The front housing of a crusher, an estimated 2.1 t, is bolted onto the base. This part is the base's half of that joint, and it must bring the housing back to the same place after removal.

Datum: x from the machine's centre, y from the front edge of the base's foot plate, z from the slab. The base's walls end at z 630: the sides at x ±740 to ±760, the front at y 125 to 145. Wear liners on their inner faces reach up to z 642. The joint plane is z 645. From y 653 rearward the way must stay open for lowering the shaft.

The housing has M16 bolts at y 57, seven at 191 pitch about the centre, and at x ±810, five a side from y 75 at 128 pitch. Its 12 mm dowels are at x ±810, y 628. Allow for a 100 kN blow along the joint. Yearly need: 100.

The joint needs a flat face on three sides and an open rear for the shaft, so the flange is one U-shaped plate. It is laser-cut from S355 and welded onto the walls.

Its inner edges are flush with the walls' inner faces, at x ±740 and y 145. Any lip there would foul the liners, which pass the flange up to z 642. Outside it reaches x ±847 and forward to y 22, which leaves 37 and 35 mm beyond the bolt centres. Both legs end at y 653, where the shaft's way begins.

Welding warps a plate like this, so the top is faced afterwards, down to 15 mm. The seventeen 18 mm holes give the M16 bolts 2 mm of play. A 100 kN blow comes to 5.9 kN a bolt.

That play cannot locate the housing; two 12 mm dowel holes do, drilled together with the housing's. They are 1620 mm apart, which holds it square.

CAD program (FreeCAD, mm):

```python
"""Base front flange. z = 0 is its underside, 630 above the slab; x and y are as in the brief."""

import FreeCAD as App
import Part
from FreeCAD import Vector

WALL = 20
WALL_IN = 740
AXIS_Y = 850
CLEAR = {5: 5.5, 12: 13.5, 16: 18, 20: 22, 24: 26, 36: 37, 48: 52}
FLANGE_T, FLANGE_OUT, FLANGE_FRONT = 15, 847, 22
FRONT_OUT = 125
FRONT_IN = FRONT_OUT + WALL
NOTCH = 197
FRONT_ROW_Y, FRONT_PITCH, FRONT_BOLTS = 57, 191, 7
SIDE_ROW_X, SIDE_ROW_Y, SIDE_PITCH, SIDE_BOLTS = 810, 75, 128, 5
FLANGE_ROWS = [[(FRONT_PITCH * (k - FRONT_BOLTS // 2), FRONT_ROW_Y) for k in range(FRONT_BOLTS)],
               *([(s * SIDE_ROW_X, SIDE_ROW_Y + SIDE_PITCH * k) for k in range(SIDE_BOLTS)] for s in (-1, 1))]
FLANGE_BOLTS = [at for row in FLANGE_ROWS for at in row]
DOWEL_D = 12
DOWELS = [(s * SIDE_ROW_X, 628) for s in (-1, 1)]


def both_halves(half):
    return half + [(-p[0], *p[1:]) for p in reversed(half)]


def drilled(places, d):
    return [(*p, d) for p in places]


def outline(corners):
    """A face through corners (u, v)."""
    points = [Vector(u, v, 0) for u, v in corners]
    return Part.Face(Part.makePolygon(points + points[:1]))


def plate(shape, thickness, holes=()):
    """A flat plate on z = 0, with round holes (u, v, d)."""
    piece = outline(shape).extrude(Vector(0, 0, thickness))
    return piece.cut([Part.makeCylinder(d / 2, thickness, Vector(u, v, 0)) for u, v, d in holes])


inner = FRONT_IN

half = [(FLANGE_OUT, FLANGE_FRONT), (FLANGE_OUT, AXIS_Y - NOTCH), (WALL_IN, AXIS_Y - NOTCH), (WALL_IN, inner)]

result = plate(both_halves(half), FLANGE_T, [*drilled(FLANGE_BOLTS, CLEAR[16]), *drilled(DOWELS, DOWEL_D)])
Part.show(result)
```
